The circuit boards of a small quadcopter lie under an opening in its humped spine, about 52 mm wide and 71 mm long, and this part closes it. The spine is 36.3 mm high amidships and falls away on both flanks; four air inlets, centred 50 mm to the side and 46.5 mm fore and aft of the middle, must stay clear to a radius of 37 mm, and tapped M2 plates sit square under the flanks, with their holes 14 mm apart along the craft; the axes of these holes meet the spine's surface 32.6 mm either side of the middle. A hand may press on the top with 50 N, the outside should continue the spine's surface so that nothing catches, and 500 are needed a year.

The cover is a saddle moulded in PA6-GF30, since its double curve must follow the spine. In plan it is 70 x 77 mm, with four hollows at a radius of 37.6 mm that keep it out of the inlets. It lies flush in a recess with a 0.2 mm gap all round.

It is 1 mm thick over the top. An M2 countersink is 4.4 mm wide and 1.1 mm deep and would break through there, so the skirts on the flanks thicken to 1.7 mm, which leaves about 0.6 mm under each head. The countersinks are cut to that full width at the surface, so that a head of the full 1.2 mm lies flush. At only 4 mm wide they would leave it up to 0.2 mm proud, where it can catch.

Four screws, two a side, enter square to the flanks. They hold the saddle down and keep its skirts from spreading when a hand presses on top. The 50 N press is still to be tested.

The part in CadQuery (millimetres):

```python
"""Hatch. A flush saddle over the boards."""

import math
import cadquery as cq

WIDTH, HEIGHT = 183, 60
M2_CLEAR = 2.2
M2_SINK = 3.8
ROTOR_X, ROTOR_Y = 50, 46.5
ROTORS = [(-ROTOR_X, ROTOR_Y), (ROTOR_X, ROTOR_Y), (ROTOR_X, -ROTOR_Y), (-ROTOR_X, -ROTOR_Y)]
HALF_W = WIDTH / 2
RIM_R = HALF_W - ROTOR_X
HALF_L = ROTOR_Y + RIM_R
RIM_H = 16.5
THROAT = 12
SPINE_MID, SPINE_END = 36.3, 32.2
SHOULDER, SHOULDER_SWELL, FOOT, FOOT_SWELL, SWELL_L, SPINE_BLEND = 11.5, 13.7, 37.2, -1.2, 72, 9
ARM_W = 16.6
ARM_TOP = 26.2
ARM_END = 39.5
HATCH_X = 35
HATCH_Y = 38.5
HATCH_R = 37.6
HATCH_CORNER = 3.2
HATCH_T, SKIRT_EXTRA = 1, 0.7
HATCH_SCREW_X, HATCH_PITCH = 32.6, 14


def blend(a, b, over):
    """The greater of a and b, with the corner between them rounded."""
    return max(a, b) + max(over - abs(a - b), 0) ** 3 / (6 * over**2)


def swell(distance, length):
    """Fades smoothly from 1 to 0 over the length."""
    return math.cos(math.pi / 2 * min(abs(distance) / length, 1)) ** 2


def height(x, y):
    """The upper surface: the spine's top, its flank, and the deck, which rises to the arm over each duct."""
    x, y = abs(x), abs(y)
    top = SPINE_MID - (SPINE_MID - SPINE_END) * (y / HALF_L) ** 2
    shoulder, foot = SHOULDER + SHOULDER_SWELL * swell(y, SWELL_L), FOOT + FOOT_SWELL * swell(y, SWELL_L)
    steep = (top - RIM_H) / (foot - shoulder)
    off_arm = max(math.hypot(max(x - ARM_END, 0), y - ROTOR_Y) - ARM_W / 2 - 2, 0)
    deck = RIM_H + (ARM_TOP - RIM_H) * swell(off_arm, 14)
    return blend(-blend(-top, -RIM_H - steep * (foot - x), SPINE_BLEND * steep), deck, SPINE_BLEND * steep)


def normal(x, y, step=1.5):
    return cq.Vector(
        height(x - step, y) - height(x + step, y), height(x, y - step) - height(x, y + step), 2 * step
    ).normalized()


def bspline(plane, poles):
    """Draws the uniform cubic B-spline with these poles, through its points at the knots."""
    p = [cq.Vector(*pole) for pole in poles]
    points = [p[0], (p[1] * 3 + p[2] * 7 + p[3] * 2) * (1 / 12)]
    points += [(p[i - 1] + p[i] * 4 + p[i + 1]) * (1 / 6) for i in range(3, len(p) - 3)]
    points += [(p[-4] * 2 + p[-3] * 7 + p[-2] * 3) * (1 / 12), p[-1]]
    tangents = [(p[1] - p[0]) * 3, (p[-1] - p[-2]) * 3]
    return plane.spline(points, tangents=tangents, parameters=list(range(len(points))), scale=False)


def spine(depth=0, skirt=0):
    """The front right quarter of all that lies this deep under the upper surface, and by skirt deeper on the flank: a loft through sections."""
    across = [3 * k - 7.5 for k in range(21)] + [57, 62, 68, 76, 86, 100]
    sections = []
    for y in range(-8, 93, 4):
        poles = [(x, height(x, y) - (depth + skirt * swell(min(abs(x) - 29, 0), 9)) / normal(x, y).z) for x in across]
        section = (
            bspline(cq.Workplane("XZ", origin=(0, y, 0)), poles)
            .lineTo(across[-1], -10)
            .lineTo(across[0], -10)
            .close()
        )
        sections.append(section.val())
    return cq.Workplane(obj=cq.Solid.makeLoft(sections))


def between_ducts(x, y, radius, corner):
    """The outline amidships that keeps the radius from all four rotors."""
    return (
        cq.Sketch()
        .rect(2 * x, 2 * y)
        .push(ROTORS)
        .circle(radius, mode="s")
        .reset()
        .vertices()
        .fillet(corner)
    )


SKIRT = cq.Plane(
    origin=(HATCH_SCREW_X, 0, height(HATCH_SCREW_X, HATCH_PITCH / 2) - 0.1),
    xDir=(0, 1, 0),
    normal=normal(HATCH_SCREW_X, 0),
)


def hatch_blank():
    """A quarter of the hatch, before it is drilled."""
    return (
        cq.Workplane("XY", origin=(0, 0, THROAT))
        .placeSketch(between_ducts(HATCH_X, HATCH_Y, HATCH_R, HATCH_CORNER))
        .extrude(SPINE_MID)
        .intersect(cq.Workplane("XY").box(HALF_W, HALF_L, HEIGHT, centered=False))
        .cut(spine(HATCH_T, SKIRT_EXTRA))
        .intersect(spine())
    )


blank = hatch_blank()
quarter = (
    blank.copyWorkplane(cq.Workplane(SKIRT).workplane(offset=0.8))  # deep enough to sink a head of the full 1.2 mm
    .pushPoints([(HATCH_PITCH / 2, 0)])
    .cskHole(M2_CLEAR, M2_SINK + 2, 90, depth=4)
)

result = quarter.mirror("XZ", union=True).mirror("YZ", union=True)
```
